Three slot sensors tell a robot's track drive where its carriage is. They need a common support along the side of the rail bed. x runs from the left sensor, y outward from the bed's side face, z up from the base plate.
- Sensors at x 0, 373 and 480, each on two M3 screws 19 mm apart along x, at y 9. Their seats are level at z 20.
- The carriage's flag, 2 mm thick, runs through the 5 mm slots at y 9; its lower edge is at z 28.
- Bed: aluminium, side face from z 0 to 33. It can be tapped, but not within 8 mm of x -110, 70, 250, 430 and 610, where upright M6 bolts pass 8 mm behind the face.
- Sensors must come off from above, without reaching behind the support.
- Load: the sensors' own weight and a tug on a lead. Yearly need: 60.

One angle of 2 mm stainless 304 carries all three sensors, so their seats share one bend and stay in line with the flag. It is cut by laser, bent once and passivated. At 60 a year that needs no tool of its own, and the laser sets the sensors' spacing.

The angle is 610 mm long, 18 mm high and 18 mm deep. The upright leg lies flat on the bed and starts 2 mm above the base plate. Four M4 screws hold it. The level leg puts its top face at z 20.

A 2 mm sheet is thin for an M3 thread, so six clinch nuts are pressed in from below, and the sensors are screwed down from above. The nuts' bodies reach in to y 5.9. The bend's inside radius ends at y 4, so they seat on flat metal.

The part in OpenSCAD (millimetres):

```openscad
// Sensor rail.
//
// Drawn where it sits in the robot: the left sensor is at x = -170, the bed's side face at y = -106
// with outward toward -y, and the top of the base plate at z = 20.

$fn = 96;
eps = 0.01;

CLEARANCE = 4.5;  // M4
CLINCH = 4.2;     // hole for an M3 self-clinching nut

SENSOR_HOLES = 19;
TRACK_SENSOR_XS = [-170, 203, 310];
BASE_T = 20;
BED_Y = 106;
SENSOR_RAIL_X = [-230, 380];
SENSOR_RAIL_Z = 40;
SENSOR_RAIL_T = 2;
SENSOR_RAIL_END_Y = -124;
SADDLE_Y = 114;
FLAG_T = 2;
SENSOR_RAIL_SCREW_XS = [-140, 30, 140, 350];
SENSOR_RAIL_SCREW_Z = 28;

function arc(centre, r, from, to) =
    let (n = $fn / 4)
    [for (i = [0:n]) let (a = from + (to - from) * i / n) centre + r * [cos(a), sin(a)]];

// Section in y and z, with an inside radius of t at the bend.
module folded(t) {
    bend = [-BED_Y - 2 * t, SENSOR_RAIL_Z - 2 * t];
    polygon(concat(
        [[-BED_Y, BASE_T + 2]],
        arc(bend, 2 * t, 0, 90),
        [[SENSOR_RAIL_END_Y, SENSOR_RAIL_Z], [SENSOR_RAIL_END_Y, SENSOR_RAIL_Z - t]],
        arc(bend, t, 90, 0),
        [[-BED_Y - t, BASE_T + 2]]
    ));
}

module hole(d, depth) {
    translate([0, 0, -eps])
        cylinder(d = d, h = depth + 2 * eps);
}

difference() {
    translate([SENSOR_RAIL_X[0], 0, 0])
        rotate([90, 0, 90])
            linear_extrude(SENSOR_RAIL_X[1] - SENSOR_RAIL_X[0])
                folded(SENSOR_RAIL_T);

    // Screws into the bed's side face
    for (x = SENSOR_RAIL_SCREW_XS)
        translate([x, -BED_Y - SENSOR_RAIL_T, SENSOR_RAIL_SCREW_Z])
            rotate([-90, 0, 0])
                hole(CLEARANCE, SENSOR_RAIL_T);

    // Clinch nuts under the sensors' ears
    for (x = TRACK_SENSOR_XS, s = [-1, 1])
        translate([x + s * SENSOR_HOLES / 2, -SADDLE_Y - FLAG_T / 2, SENSOR_RAIL_Z - SENSOR_RAIL_T])
            hole(CLINCH, SENSOR_RAIL_T);
}
```
